Two batteries ride in a 177.8 mm bore on a carrier that hangs from a ring at its front end. On the bench, with the tube off, nothing else holds it, and the load makes 17 N m at the ring. Ten a year; dry air.

Stations run aft from the ring's face; heights are from the bore's axis.
- Ring: M4 threads 70 mm to either side, 21 mm above and below the axis. Its face is flat between radii 60 and 82 mm. A collar, 164 mm across inside, surrounds the first 19 mm.
- Batteries: 174 x 110 x 75 mm, upright edges rounded to 10 mm, 3.2 kg each, centred at 103 and 278 mm, undersides 62 mm below the axis. Each has four M4 threads underneath, 129 x 64.5 mm apart.
- Circuit board centred at 389 mm, on four standoffs 26 x 60 mm apart.
- Ballast plates below at 117, 227 and 337 mm, each on two M5 studs 80 mm apart.
- A steadying disc at 416 mm, with two screws 28 mm apart, 48 mm below the axis.

A flat floor with many holes, made ten times a year, suits laser-cut and bent sheet. I use 5052-H32, 2.28 mm thick, because it bends without cracking.

The tray is 120 mm wide over its walls, which stand 24 mm above the floor. Toward the ring the walls rise into tall cheeks, which end in ears bent outward for the four screws. Hanging free, the upper two screws pull while the floor's front edge pushes on the ring 84 mm lower: 17 N m / 84 mm = 200 N, or 100 N each. At the bend that gives 100 N x 11 mm over a 28 mm strip, about 46 MPa, well below the alloy's yield.

The floor narrows to 82 mm at the front. At full width its bent corners would lie at 86 mm radius and hit the ring's collar, which is 82 mm inside. At the rear a 48 mm tab turns up for the disc, with holes for two clinch nuts. A 6 mm hole lets a sensor lead through the floor.

The model, in FreeCAD:

```python
"""Battery tray. X runs aft from the bay's front joint, which lies 4 mm (WEB) ahead of the ring's face; Z rises from the bore's axis."""

import math

import FreeCAD as App
import Part
from FreeCAD import Vector

JOINT, BAY_END = 1634, 2054
WEB = 4
DECK_Z, TRAY_T, TRAY_BEND, TRAY_W, TRAY_WALL_Z, TRAY_SHOULDER = -62, 2.28, 2.3, 120, -38, 24
CHEEK_END, EAR_Z, EAR_Y, EAR_SCREWS, TOE_W = 128, 28, 76, (70, 21), 82  # the walls rise into cheeks, whose ears are screwed to the ring
TAB_Z, REAR_TAB_W, TAB_SCREW_Z, REAR_SCREW_Y = -41, 48, -48, 14
PROBE_HOLE_Y = -43
PROBE_HOLE_D = 6
WEIGHT_PITCH = 80


def corners(x, y):
    return [(-x, -y), (x, -y), (x, y), (-x, y)]


PACK_XS = (1741, 1916)
PACK_FEET = corners(64.5, 32.25)
BAY_BOARD_HOLES = corners(13, 30)
WEIGHT_XS = (1755, 1865, 1975)
BAY_BOARD_X = 2027
CLEAR = {4: 4.5}
CLINCH_HOLE = 5.4  # for M4 clinch nuts


def outline(points):
    return Part.Face(Part.makePolygon([*points, points[0]]))


def location(origin, x_dir, z_dir):
    return App.Placement(origin, App.Rotation(x_dir, z_dir.cross(x_dir), z_dir, "ZXY"))


def flange(place, width, reach, thick, radius):
    """A quarter bend and its flat. The place lies on the bend's axis: the sheet comes along +X, `radius` below it, and turns up."""
    out = radius + thick
    point = lambda x, z: Vector(x, -width / 2, z)
    k = math.sqrt(0.5)
    edges = [
        Part.Arc(point(0, -out), point(k * out, -k * out), point(out, 0)).toShape(),
        Part.LineSegment(point(out, 0), point(out, reach)).toShape(),
        Part.LineSegment(point(out, reach), point(radius, reach)).toShape(),
        Part.LineSegment(point(radius, reach), point(radius, 0)).toShape(),
        Part.Arc(point(radius, 0), point(k * radius, -k * radius), point(0, -radius)).toShape(),
        Part.LineSegment(point(0, -radius), point(0, -out)).toShape(),
    ]
    bent = Part.Face(Part.Wire(edges)).extrude(Vector(0, width, 0))
    return bent.transformed(place.toMatrix())


TRAY_OUT = TRAY_BEND + TRAY_T
TRAY_AXIS_Z, TRAY_HALF, EAR_AXIS = DECK_Z + TRAY_BEND, TRAY_W / 2 - TRAY_OUT, (WEB + TRAY_OUT, TRAY_W / 2 + TRAY_BEND)
CHEEK = [(TRAY_SHOULDER, TRAY_WALL_Z), (TRAY_SHOULDER, -EAR_Z), (EAR_AXIS[0], -EAR_Z), (EAR_AXIS[0], EAR_Z), (TRAY_SHOULDER, EAR_Z), (CHEEK_END, TRAY_WALL_Z)]
TRAY_NECK = 7  # from the end of the side walls to the rear tab's face


def tray_holes():
    """Holes in the deck by their use, as x and y from the bay's front joint."""
    shifted = lambda x, spots: [(x - JOINT + u, v) for u, v in spots]
    feet = [p for x in PACK_XS for p in shifted(x, PACK_FEET)]
    boards = shifted(BAY_BOARD_X, BAY_BOARD_HOLES)
    studs = [p for x in WEIGHT_XS for p in shifted(x, [(-WEIGHT_PITCH / 2, 0), (WEIGHT_PITCH / 2, 0)])]
    return {"feet": (CLEAR[4], feet), "standoffs": (4.2, boards), "studs": (5, studs), "lead": (PROBE_HOLE_D, shifted(BAY_BOARD_X, [(0, PROBE_HOLE_Y)]))}


def make_battery_tray():
    # With its tube off it hangs from the ring: the ears' upper screws pull, and the deck's toe bears on the web.
    length = BAY_END - JOINT
    back, side_end = length - TRAY_OUT, length - TRAY_NECK
    half = [(WEB, TOE_W / 2), (TRAY_SHOULDER, TOE_W / 2), (TRAY_SHOULDER, TRAY_HALF), (side_end, TRAY_HALF), (side_end, REAR_TAB_W / 2), (back, REAR_TAB_W / 2)]
    hinge = lambda x, y, way: location(Vector(x, y, TRAY_AXIS_Z), way, Vector(0, 0, 1))

    deck_points = [*half, *((x, -y) for x, y in reversed(half))]
    deck = outline([Vector(x, y, DECK_Z) for x, y in deck_points]).extrude(Vector(0, 0, -TRAY_T))
    bends = [flange(hinge(back, 0, Vector(1, 0, 0)), REAR_TAB_W, TAB_Z - TRAY_AXIS_Z, TRAY_T, TRAY_BEND)]
    for s in (-1, 1):
        bends.append(flange(hinge((TRAY_SHOULDER + side_end) / 2, s * TRAY_HALF, Vector(0, s, 0)), side_end - TRAY_SHOULDER, TRAY_WALL_Z - TRAY_AXIS_Z, TRAY_T, TRAY_BEND))
        bends.append(outline([Vector(x, s * TRAY_W / 2, z) for x, z in CHEEK]).extrude(Vector(0, -s * TRAY_T, 0)))
        ear = location(Vector(EAR_AXIS[0], s * EAR_AXIS[1], 0), Vector(-1, 0, 0), Vector(0, s, 0))
        bends.append(flange(ear, 2 * EAR_Z, EAR_Y - EAR_AXIS[1], TRAY_T, TRAY_BEND))
    sheet = deck.multiFuse(bends).removeSplitter()

    # Each drill runs one sheet thickness past both faces
    drills = []
    for d, spots in tray_holes().values():
        drills += [Part.makeCylinder(d / 2, 3 * TRAY_T, Vector(x, y, DECK_Z - 2 * TRAY_T)) for x, y in spots]
    for y, z in corners(*EAR_SCREWS):
        drills.append(Part.makeCylinder(CLEAR[4] / 2, 3 * TRAY_T, Vector(WEB - TRAY_T, y, z), Vector(1, 0, 0)))
    for y in (-REAR_SCREW_Y, REAR_SCREW_Y):
        drills.append(Part.makeCylinder(CLINCH_HOLE / 2, 3 * TRAY_T, Vector(length - 2 * TRAY_T, y, TAB_SCREW_Z), Vector(1, 0, 0)))
    return sheet.cut(drills)


result = make_battery_tray()
Part.show(result)
```
